A rubber gas hose of 8 or 9 mm bore, held by a clip, plugs onto this connector at the back of a gas urn. The connector sits in a 14.3 mm hole in the urn's base, a 0.6 mm stainless wall curved to 125.5 mm radius. On the inside, with its mouth 20.5 mm in from the wall's outer face, it offers an M10 × 1 port for a 6 mm pipe with a DIN 3862 ring and a DIN 3871 union screw; the pipe enters 14 mm. Any tug or twist on the hose must go into the wall and not into the pipe. Natural gas at 18 mbar passes through. 20,000 a year.

Brass hexagon bar, 17 mm across flats, gives the spanner grip without milling, and everything else is turned and drilled. The hexagon stays as a 6 mm collar that bears on the outside of the wall. An M14 × 1 shank passes the 14.3 mm hole and takes a lock nut inside, so a pull on the hose ends in the sheet. A twist is held only by friction under the nut, which must be tight before the pipe is joined.

The 20.5 mm shank holds the pipe's port: M10 × 1 with a 60 degree cone for the sealing ring, then a 4.5 mm gas way. Outside, a 6 mm bore leaves 1.4 mm of wall under the barbs.

Three barbs rise from 8.8 to 10.4 mm, which stretches an 8 mm hose by 30 %, and the valleys between them give the clip a hold. The end narrows to 7.6 mm to start the hose, which leaves 0.8 mm of wall there; an end of 8.4 mm would suit a 9 mm bore but be 0.4 mm too wide to enter an 8 mm one. A relief behind the collar lets the thread run out.

CAD program (CadQuery, mm):

```python
"""Hose tail."""

from math import cos, radians, tan
import cadquery as cq

PIPE_D = 6
UNION_D, UNION_THREAD, UNION_CONE, UNION_DEPTH, UNION_WAY = 10, 8, 9.5, 14, 4.5  # the pipe's port: M10x1 with a 60 degree cone, for a DIN 3862 ring and a DIN 3871 union screw
BULKHEAD_L = 20.5


def turned(points, z=0):
    """The solid of an outline, revolved about z, with its origin at that height."""
    return cq.Workplane("XZ", origin=(0, 0, z)).polyline(points).close().revolve(360, (0, 0, 0), (0, 1, 0))


UNION_CORE, UNION_BORE = (UNION_D - 1) / 2, (PIPE_D + 0.1) / 2
UNION = [(UNION_CORE, UNION_CONE), (UNION_BORE, UNION_CONE + (UNION_CORE - UNION_BORE) / tan(radians(30)))]


def union_port(z, length):
    """The room of a port for the feed pipe, going up from z, with a gas way of that length."""
    return turned(
        [
            (0, 0),
            (UNION_D / 2, 0),
            (UNION_D / 2, UNION_THREAD),
            (UNION_CORE, UNION_THREAD),
            *UNION,
            (UNION_BORE, UNION_DEPTH),
            (UNION_WAY / 2, UNION_DEPTH),
            (UNION_WAY / 2, length),
            (0, length + 0.3 * UNION_WAY),
        ],
        z,
    )


def bore(d, depth, z):
    """The room of a hole down from z, which ends in the drill's point."""
    return turned([(0, 0), (d / 2, 0), (d / 2, -depth), (0, -depth - 0.3 * d)], z)


TAIL_HEX = 17
TAIL_WAY = (6, 28)
TAIL_SHANK = [(6.3, -BULKHEAD_L), (7, 0.7 - BULKHEAD_L), (7, -2.1), (6.3, -2.1), (6.3, -0.5), (7, -0.5), (7, 0), (10, 0)]  # M14x1
TAIL_BARBS = [(10, 5), (8.4, 6), (4.4, 6), (4.4, 9), (5.2, 12), (4.4, 15), (5.2, 18), (4.4, 21), (5.2, 24), (3.8, 28)]  # for gas hose of 8 or 9 bore, with a clip; the end enters the 8 bore
outline = TAIL_SHANK + TAIL_BARBS

result = (
    cq.Workplane("XY")
    .polygon(6, TAIL_HEX / cos(radians(30)))
    .extrude(50, both=True)
    .intersect(turned([(0, outline[0][1]), *outline, (0, outline[-1][1])]))
    .cut(union_port(-BULKHEAD_L, BULKHEAD_L))
    .cut(bore(*TAIL_WAY, TAIL_BARBS[-1][1]))
)
```
